This piece joins the shoulder of a small robot arm to its elbow and carries the wires inside. From the shoulder's end face at 0 mm to the elbow's at 136.8 mm, it meets an 88 mm housing with an 80 mm socket 8 mm deep, and a 76 mm housing with a 68 mm socket 7 mm deep; both sockets have a chamfer for a 1 mm O-ring. Ten radial M3 screws at −4 mm and eight M2.5 at 140.3 mm come in from outside, and at each end a 3 mm dowel stands into the socket at the same angle, midway between two screws and with its axis 2.5 mm from the socket's floor. Bending and twist reach 56 N m, a steady load gives 35 N m, and stiffness matters more than strength; build 2,500 a year, as light as is sensible.

Both ends must line up, and everything is round, so the piece is turned from thick-walled 6061-T6 tube and anodised.

Between the joints it narrows to 68 mm outside and 58 mm inside. There 56 N m gives about 4 MPa, and 35 N m tilts one end against the other by only 0.14 mrad. Short cones flare out to the 88 and 76 mm housings.

A spigot at each end enters the socket with 0.045 mm of play a side. Its wall is about 5 mm, which gives the M3 screws ten turns of thread. At the shoulder end the bore opens to 70 mm, so that the larger spigot is no thicker than the smaller one.

A notch, 3.01 mm wide and 4 mm deep, in each spigot's end takes the dowel, so the tube goes in at one angle only. Each spigot stops 0.3 mm short of its socket's floor, so the shoulders meet first.

The part in build123d (millimetres):

```python
"""Upper arm tube."""

from dataclasses import dataclass
from functools import cache
from build123d import *

UPPER_ARM = 243.65
SLEEVE_WALL = 2.5
SEAM_GAP = 1
BAND_T = 1
LIP_T = 3
SLIP = 0.01
LEAD_IN = 0.4
SEAM_FIT = 0.045  # a side: H8/e8, so that a seam's spigot still slides in when both halves are coated
PRELOAD_GAP = 1  # the wave washer's room behind the shaft's front bearing
SEAL_GAP = 0.3
FLANGE_BOSS = 1.5
TUBE_STOP = 0.8
DOWEL_D = 3
SEAM_NOTCH_DEPTH = 4
WHEEL_T = 1
WASHER_T = 0.8
PIN_LIFT = 0.8
PLATE_T = 3
POST_H = 3
ENCODER_HUB_H = 5
READER_H = 2.1
READER_GAP = 0.5
BOARD_T = 1.6
O_RING_CORD = 1
O_RING_SQUEEZED = 0.75
BEARINGS = {"6700": (10, 15, 4), "6802": (15, 24, 5), "6803": (17, 26, 5), "6804": (20, 32, 7)}
SHAFT_SEALS = {15: (21, 3), 17: (23, 3), 20: (28, 4)}  # shaft: outside and width


def polar(r, angle, z=0):
    """A place at that radius and angle, with its x pointing outward."""
    return Rot(0, 0, angle) * Pos(r, 0, z)


def bolt_circle(r, count, z=0, start=0.5):
    return [polar(r, (k + start) * 360 / count, z) for k in range(count)]


@dataclass(eq=False)
class Size:
    """One size of joint. The origin is where its axis (z, toward the cap) crosses its side port's axis (x)."""

    name: str
    r: float  # barrel
    out: float  # to the mouth at the output
    port: float  # to the end of the side port
    band: float  # width of the seam band
    seam: tuple  # height and slant of the cap's seam
    top: tuple  # height, slant and edge radius of the cap's top
    cap_screws: tuple  # thread, length near the port, length opposite
    seam_screws: tuple  # thread, length, count
    gear: tuple  # catalogue size, radii of flexspline, the toothed ring's spigot, toothed ring and output bearing
    o_rings: tuple  # bores of the rings at brim, flange and seam
    stack: tuple  # widths of toothed ring, output bearing, flexspline brim, end plate and ledge
    gear_screws: tuple  # thread, length, count, circle's radius
    flange_screws: tuple  # the same
    motor: tuple  # radii of stator, rotor and rotor seat; stack and end turns
    bearings: tuple  # of the motor shaft: output side, motor side

    def __post_init__(self):
        self.gear_size, self.flex_r, self.pilot_r, self.spline_r, self.gear_r = self.gear
        self.stator_r, self.rotor_r, self.rotor_seat_r, self.iron, self.turns = self.motor
        self.front, self.rear = (BEARINGS[b] for b in self.bearings)
        self.lip_r = self.r - BAND_T
        self.socket_r = self.lip_r - LIP_T
        self.collar_r, self.mouth_r = self.r - 2, self.r - 1.7
        self.sleeve_r = self.stator_r + SLEEVE_WALL
        self.cam_seat_r = self.front[0] / 2 + 1
        self.o_ring_bore = dict(zip(("brim", "flange", "seam"), self.o_rings))
        self.o_ring_r = {which: (bore + O_RING_CORD) / 2 for which, bore in self.o_ring_bore.items()} | {"seam": self.socket_r + O_RING_SQUEEZED / 2}
        self.board_r, self.cap_screw_r, self.post_r = self.r - 4.5, self.r - 6.3, self.stator_r - 1.5
        self.z_lip = -self.out - SEAM_GAP
        self.z_spigot = self.z_lip - self.band + 0.3
        self.z_spline = self.z_lip + 6
        self.z_bearing, self.z_brim, self.z_end_plate, self.z_ledge, self.z_floor = (self.z_spline + sum(self.stack[:k]) for k in range(1, 6))
        self.z_front, self.z_cam = self.z_spline + 1 - self.front[2], self.z_spline + 1.5
        self.z_stator = self.z_end_plate + self.rear[2] + 2.5
        self.z_motor_end = self.z_stator + self.iron + 2 * self.turns
        self.z_rotor_top, self.z_wheel = self.z_motor_end - self.turns, self.z_motor_end + 2
        self.z_nut, self.clutch_spring = self.z_wheel + WHEEL_T + WASHER_T, self.z_wheel - WASHER_T - self.z_rotor_top
        self.z_pin = self.z_wheel + WHEEL_T + PIN_LIFT
        self.z_motor_ring = self.z_motor_end + 6.3
        self.z_plate = self.z_motor_end + 10
        self.z_board = self.z_plate + PLATE_T + POST_H
        self.z_output_ring = self.z_board + BOARD_T + READER_H + READER_GAP
        self.z_boss = self.z_spigot - FLANGE_BOSS
        self.z_tube_foot, self.z_tube_top = self.z_boss + TUBE_STOP, self.z_output_ring + ENCODER_HUB_H + 0.2
        self.z_front_seal = self.z_front - PRELOAD_GAP - SHAFT_SEALS[self.front[0]][1]
        self.z_rear_seal = self.z_end_plate + self.rear[2] + SEAL_GAP + SHAFT_SEALS[self.rear[0]][1]


LARGE = Size("Large", r=44, out=59, port=59.85, band=8, seam=(31, 20), top=(54, 5, 8), cap_screws=(3, 16, 30), seam_screws=(3, 8, 10),
             gear=(17, 22, 24.5, 30, 40), o_rings=(65, 46, 79), stack=(6.5, 16.5, 3, 3, 5.5), gear_screws=(3, 30, 12, 37), flange_screws=(3, 20, 12, 27),
             motor=(30, 17, 9, 16, 3.5), bearings=("6803", "6804"))
MEDIUM = Size("Medium", r=38, out=47, port=47, band=7, seam=(25, 23), top=(55, 0, 10), cap_screws=(3, 20, 35), seam_screws=(2.5, 8, 8),
              gear=(14, 18, 19.5, 25, 35), o_rings=(55, 37, 67), stack=(6, 14, 2.5, 3, 5.5), gear_screws=(3, 25, 8, 32), flange_screws=(3, 20, 8, 22),
              motor=(25, 14.5, 8, 14, 3), bearings=("6802", "6803"))
UPPER_TUBE_R, UPPER_BORE_R, UPPER_LENGTH = 34, 29, UPPER_ARM - LARGE.port - MEDIUM.port
SPIGOT_WALL = 5  # of the arm tubes


def section(*corners, rounds=()):
    """Half section to revolve about z. A corner is (r, z) or (r, z, chamfer); rounds are (corner's index, radius)."""
    with BuildSketch(Plane.XZ) as sketch:
        Polygon(*[c[:2] for c in corners], align=None)
        for c in corners:
            if len(c) == 3:
                chamfer(sketch.vertices().sort_by_distance((*c[:2], 0))[0], c[2])
        for k, radius in rounds:
            fillet(sketch.vertices().sort_by_distance((*corners[k], 0))[0], radius)
    return sketch.sketch


def annulus(r0, r1, z0, z1):
    return section((r0, z0), (r1, z0), (r1, z1), (r0, z1))


@cache
def ring(r0, r1, z0, z1):
    with BuildPart() as part:
        revolve(annulus(r0, r1, z0, z1))
    return part.part


def seam_holes(j, r, seam=Pos()):
    return [seam * p * Rot(0, 90, 0) for p in bolt_circle(r, j.seam_screws[2], -j.band / 2)]


def notch_floor(j):
    return 0.3 - j.band + SEAM_NOTCH_DEPTH


@cache
def seam_notch(j, end_r):
    """The dowel's way in a spigot's end; it stops short of the O-ring."""
    with BuildPart() as cut:
        with BuildSketch(Plane.XY.offset(notch_floor(j))):
            SlotCenterPoint((j.socket_r, 0), (end_r, 0), DOWEL_D + SLIP)
        extrude(amount=-SEAM_NOTCH_DEPTH - 1)
    return cut.part


FLIP = Rot(180, 0, 0)


def tube_seams(near, far, length):
    return (near, Pos()), (far, Pos(0, 0, length) * FLIP)


def tube_holes(near, far, length):
    """Thread and place of the radial holes in an arm tube's two spigots."""
    return [(j.seam_screws[0], p) for j, seam in tube_seams(near, far, length) for p in seam_holes(j, j.socket_r, seam)]


near = LARGE
far = MEDIUM
length = UPPER_LENGTH
r = UPPER_TUBE_R
flares = (14, 7)
bore = ((UPPER_BORE_R,), (UPPER_BORE_R, 11), (LARGE.socket_r - SPIGOT_WALL, 5))

start, end = 0.3 - near.band, length + far.band - 0.3
with BuildPart() as tube:
    revolve(section((near.socket_r - SEAM_FIT, start, LEAD_IN), (near.socket_r - SEAM_FIT, 0), (near.r, 0), (near.r, 2.5), (r, flares[0]), (r, length - flares[1]),
                    (far.r, length - 2.5), (far.r, length), (far.socket_r - SEAM_FIT, length), (far.socket_r - SEAM_FIT, end, LEAD_IN),
                    (bore[0][0], end, 0.5), *bore[1:], (bore[-1][0], start, 0.5), rounds=[(3, 2), (4, 5), (5, 5), (6, 2)]))
    for d, place in tube_holes(near, far, length):
        with Locations(place):
            add(ring(0, d / 2, -SPIGOT_WALL - 1, 0), mode=Mode.SUBTRACT)
    for j, seam in tube_seams(near, far, length):
        with Locations(seam):
            add(seam_notch(j, j.socket_r - SPIGOT_WALL - 1), mode=Mode.SUBTRACT)

result = tube.part
```
